This part is the knee lever of a walking exoskeleton's left leg. It carries a gear and motor on the knee axis and swings against a spring. We need two a year.

Datum: knee axis; X backward, Y up, angles from X toward Y; Z outward from the gear's output face.

- Gear: foot at Z = 2, 90 mm spigot 1.8 mm long, twelve M4 screws on 102 mm from 0°, reaching 7 mm past the foot.
- Two roller pins at (±18.5, 75) and a link pin at radius 58.5, 225°. Each has an 18 mm foot and an M6 screw. Rollers and link run from Z = -9 to -19.
- A 16 mm buffered post at radius 65 must stop the swing 20° either side of 150°, with 2.8 kN.
- A 110 mm drum turns in the same plane. Its axis stays 112 mm from the knee axis, travels from 254° through 0° to 16° as seen from the lever, and comes within 67 mm of the link pin.

One roller takes up to 3.3 kN, the link pin 3.5 kN. Keep it light.

The loads all lie in or near one plane, so a flat plate does the job. It is milled from 7075, which keeps a swinging part light and needs no tooling for two a year.

It is 10 mm thick, from Z = 2 to -8, 1 mm short of the link. Each pin's foot sits in a seat 3 mm deep, which takes the side load off the screw and leaves 7 mm of M6 thread. The gear's screws get the same 7 mm.

The rim follows the 110 mm gear. Round the roller pins it swells to 13 mm radius, which leaves 4 mm of wall outside each seat. The link pin's eye has only 11 mm: 67 - 55 - 11 leaves about 1 mm to the passing drum. A hollow beside the eye keeps its flank out of the drum's way too.

The post runs in a notch that ends in 8 mm radii at 130° and 170°, so the buffer lands on a matching curve and not on an edge.

The part in build123d (millimetres):

```python
"""Lever plate left. Carries the pretension drive, the rope's guide rollers and the link's upper pin."""

from math import asin, atan2, copysign, cos, degrees, hypot, radians, sin
from build123d import *

KNEE_FLEXION = 105
DEFLECTION = 20
LEAD = 0.5
GEAR_D = 110
GEAR_FOOT = 2
GEAR_SPIGOT_D = 90
GEAR_SCREWS = 12
GEAR_CIRCLE = 102
DRIVE_PLATE = (-8, GEAR_FOOT)  # the plate's two faces
LEVER_ARM = 75
ROLLER_OFFSET = 18.5
LEVER_RANGE = (-16, KNEE_FLEXION + 1)  # lever against shank; 16 past straight holds a straight knee with 94 Nm
LINK_RADIUS = 58.5
LINK_ANGLE = 180 + sum(LEVER_RANGE) / 2
PIN_FOOT_D = 18
PIN_SINK = 3
STOP_RADIUS = 65
STOP_ANGLE = 150
BUFFER_D = 16


def polar(radius, angle, *more, about=(0, 0)):
    return (about[0] + radius * cos(radians(angle)), about[1] + radius * sin(radians(angle)), *more)


def ring(diameter, count, first=0.0, about=(0, 0)):
    return [polar(diameter / 2, first + 360 * k / count, about=about) for k in range(count)]


def grid(xs, ys):
    return [(x, y) for y in ys for x in xs]


def heading(a, b):
    """The direction of the tangent from one circle (x, y, r) to the next."""
    return degrees(atan2(b[1] - a[1], b[0] - a[0]) - asin((b[2] - a[2]) / hypot(b[0] - a[0], b[1] - a[1])))


def winding(circles, first, last, z=0.0):
    """Arcs and straights anticlockwise round circles (x, y, r), from one heading to another; a negative r is passed clockwise."""
    rim = lambda c, way: polar(c[2], way - 90, z, about=c)
    ways, edges = [first, *map(heading, circles, circles[1:]), last], []
    for here, after, come, go in zip(circles, [*circles[1:], None], ways, ways[1:]):
        sweep = (go - come) % 360 if here[2] > 0 else -((come - go) % 360)
        edges.append(Edge.make_three_point_arc(rim(here, come), rim(here, come + sweep / 2), rim(here, go)))
        edges += [Edge.make_line(rim(here, go), rim(after, go))] if after else []
    return edges


def belt(circles, z=0.0):
    """The face inside a belt laid anticlockwise round circles (x, y, r); a negative r is a hollow."""
    closing = heading(circles[-1], circles[0])
    edges = winding(circles, closing, closing, z)
    return Face(Wire([*edges, Edge.make_line(edges[-1] @ 1, edges[0] @ 0)]))


def half(*points):
    """Half a section for revolving about Z, from (r, z) or (r, z, chamfer)."""
    spots, out = [Vector(p[0], 0, p[1]) for p in points], []
    for k, (p, v) in enumerate(zip(points, spots)):
        out += [v + (spots[n % len(spots)] - v).normalized() * p[2] for n in (k - 1, k + 1)] if len(p) > 2 else [v]
    return Face(Wire.make_polygon(out))


def discs(points, diameter, z):
    return [Face(Wire.make_circle(diameter / 2, Plane((*p[:2], z)))) for p in points]


def holes(points, diameter, z0=-100, z1=100):
    extrude(discs(points, diameter, z0), amount=z1 - z0, dir=(0, 0, 1), mode=Mode.SUBTRACT)


def sink(places, *section):
    """Cuts a round hollow of that half section at each place."""
    tool = Solid.revolve(half(*section), 360, Axis.Z)
    add([tool.moved(p if isinstance(p, Location) else Pos(*p[:2])) for p in places], mode=Mode.SUBTRACT)


def seat(points, diameter, mouth, floor):
    """A bore with a lead-in at its mouth."""
    r = diameter / 2
    sink(points, (0, mouth), (r + LEAD, mouth), (r, mouth + copysign(LEAD, floor - mouth)), (r, floor), (0, floor))


def raise_(face, height, mode=Mode.ADD):
    extrude(face, amount=height, dir=(0, 0, 1), mode=mode)


ORIGIN = [(0, 0)]
ROLLER_PLACES = grid((-ROLLER_OFFSET, ROLLER_OFFSET), (LEVER_ARM,))
LINK_PIN = polar(LINK_RADIUS, LINK_ANGLE)
EYE_RELIEFS = [polar(GEAR_D / 2 + 15.2, LINK_ANGLE + a, -15) for a in (-22, 22)]  # room for the passing drum, on either side of the link pin; this plate needs only the second


def stop_notch(first, last, rim):
    """Circles of a rim that is cut back for a stop post, which travels between the two angles."""
    lug = lambda angle: polar(STOP_RADIUS + 3, angle, 4)
    rest = lambda angle: polar(STOP_RADIUS, angle, -BUFFER_D / 2)
    return [lug(first - 11), rest(first), (0, 0, rim), rest(last), lug(last + 11)]


def gear_mount():
    """Pilot bore and bolt circle of the gear's outer ring."""
    seat(ORIGIN, GEAR_SPIGOT_D, DRIVE_PLATE[1], DRIVE_PLATE[0])
    holes(ring(GEAR_CIRCLE, GEAR_SCREWS), 4)


def pin_mount(points):
    """A seat for each lever pin's foot, and the thread of its screw."""
    seat(points, PIN_FOOT_D, DRIVE_PLATE[0], DRIVE_PLATE[0] + PIN_SINK)
    holes(points, 6)


with BuildPart() as piece:
    tip = [(*p, 13) for p in ROLLER_PLACES[::-1]]
    raise_(belt([(0, 0, GEAR_D / 2), *tip, *stop_notch(STOP_ANGLE - DEFLECTION, STOP_ANGLE + DEFLECTION, GEAR_D / 2), polar(60, 205, 8), (*LINK_PIN, 11), EYE_RELIEFS[1]], DRIVE_PLATE[0]), DRIVE_PLATE[1] - DRIVE_PLATE[0])
    gear_mount()
    pin_mount([*ROLLER_PLACES, LINK_PIN])

result = piece.part
```
